A welded steel cabinet carries a robot arm on one end. This is the right-hand corner post, used at two diagonally opposite corners. Heights are from its foot.

- Stands on a foot bar and carries a head rail at 669 mm.
- A bent panel with a 10 mm inside corner radius wraps its outer corner, and hides it for 149 mm along the side. It lies on the end face and stands 3 mm off the side face.
- The end panel's M8 screws enter the end face 57 mm in from the outer side: at 92, 304 and 516 mm at one end of the cabinet, and at 92, 304 and 452 mm at the other.
- A floor anchor's two M10 screws enter the side face at 65 and 115 mm, 46 mm from the end face.
- Cross tubes are welded to it. The arm pulls with 1.1 kN at 589 mm and pushes with 1.1 kN at 306 mm.
- Nobody can reach inside after welding.
- 400 a year.

The arm's couple is 1.1 kN × 283 mm, about 300 Nm. An 80 × 80 × 3 mm square tube in S235 takes that at about 15 MPa, and its flat faces suit the welded cross tubes. This tube comes with outer corner radii of 4.8 to 7.2 mm, drawn here as 6 mm, and the sharpest such corner would foul the panel's bend by 0.45 mm. So the corner that the panel wraps is ground to an 8 mm radius over the post's whole length. It then clears the bend even where the welded frame brings the side face 1 mm nearer the panel, and the sharpest tube keeps about 1.7 mm of wall there.

A 3 mm wall would give an M8 screw only 2.4 turns of thread, and no nut can be held inside. So the holes are drilled for rivet nuts, which are set from outside: 11 mm for M8 and 13 mm for M10.

The two ends of the cabinet differ in one screw height. I drill all four heights in every post, so the same piece serves both corners and one spare hole stays hidden behind the sheet metal. The post is sawn to 669 mm, drilled in a jig, and ground along the corner between its two drilled faces.

CAD program (CadQuery, mm):

```python
"""Post right."""

import cadquery as cq

WIDTH = 870
SHEET = 2
CORNER = 12
PLINTH_Z = 80
DECK_Z = 810
DECK_T = 3
SIDE = WIDTH / 2
INNER = SIDE - SHEET
FRAME_PLAY = 3  # between the post's side face and the panel that wraps round it
FRAME_SIDE = INNER - FRAME_PLAY
POST = 80
POST_WALL = 3
POST_R = 6  # stock tube has 4.8 to 7.2
GROUND_R = CORNER - SHEET - FRAME_PLAY + 1  # clears the panel's bend, with 1 mm of the play to spare
TUBE = 50
FOOT_BAR_T = 8
SILL_Z = PLINTH_Z + FOOT_BAR_T
HEAD_Z = DECK_Z - DECK_T - TUBE
PANEL_SCREW_Y, PANEL_SCREW_Z, REAR_SCREW_Z = 373, (180, 392, 604), (180, 392, 540)
ANCHOR_X = 48
ANCHOR_SLOTS = (153, 203)
RIVET_NUT = {8: (11, 17), 10: (13, 21)}  # hole and length

POST_X, POST_Y, POST_L = SHEET + POST / 2, FRAME_SIDE - POST / 2, HEAD_Z - SILL_Z


def make_post(side):
    """Its end face looks toward -x, its side face toward side (1 or -1) along y. The origin lies on its axis at mid-length, 334.5 mm above the foot."""
    middle = SILL_Z + POST_L / 2
    outer = (-POST / 2, side * POST / 2)  # the corner that the panel wraps
    bore = (
        cq.Workplane("XY")
        .box(POST - 2 * POST_WALL, POST - 2 * POST_WALL, POST_L)
        .edges("|Z")
        .fillet(POST_R - POST_WALL)
    )
    panel_holes = (
        cq.Workplane("YZ", origin=(-POST / 2, 0, -middle))
        .pushPoints([(side * (PANEL_SCREW_Y - POST_Y), z) for z in sorted({*PANEL_SCREW_Z, *REAR_SCREW_Z})])
        .circle(RIVET_NUT[8][0] / 2)
        .extrude(POST_WALL)
    )
    anchor_holes = (
        cq.Workplane("XZ", origin=(0, side * POST / 2, -middle))
        .pushPoints([(ANCHOR_X - POST_X, z) for z in ANCHOR_SLOTS])
        .circle(RIVET_NUT[10][0] / 2)
        .extrude(side * POST_WALL)
    )
    return (
        cq.Workplane("XY")
        .box(POST, POST, POST_L)
        .edges("|Z")
        .edges(cq.selectors.NearestToPointSelector((*outer, 0)))
        .fillet(GROUND_R)
        .edges("|Z")
        .filter(lambda e: e.Center().x > 0 or side * e.Center().y < 0)
        .fillet(POST_R)
        .cut(bore)
        .cut(panel_holes)
        .cut(anchor_holes)
    )


result = make_post(-1)
```
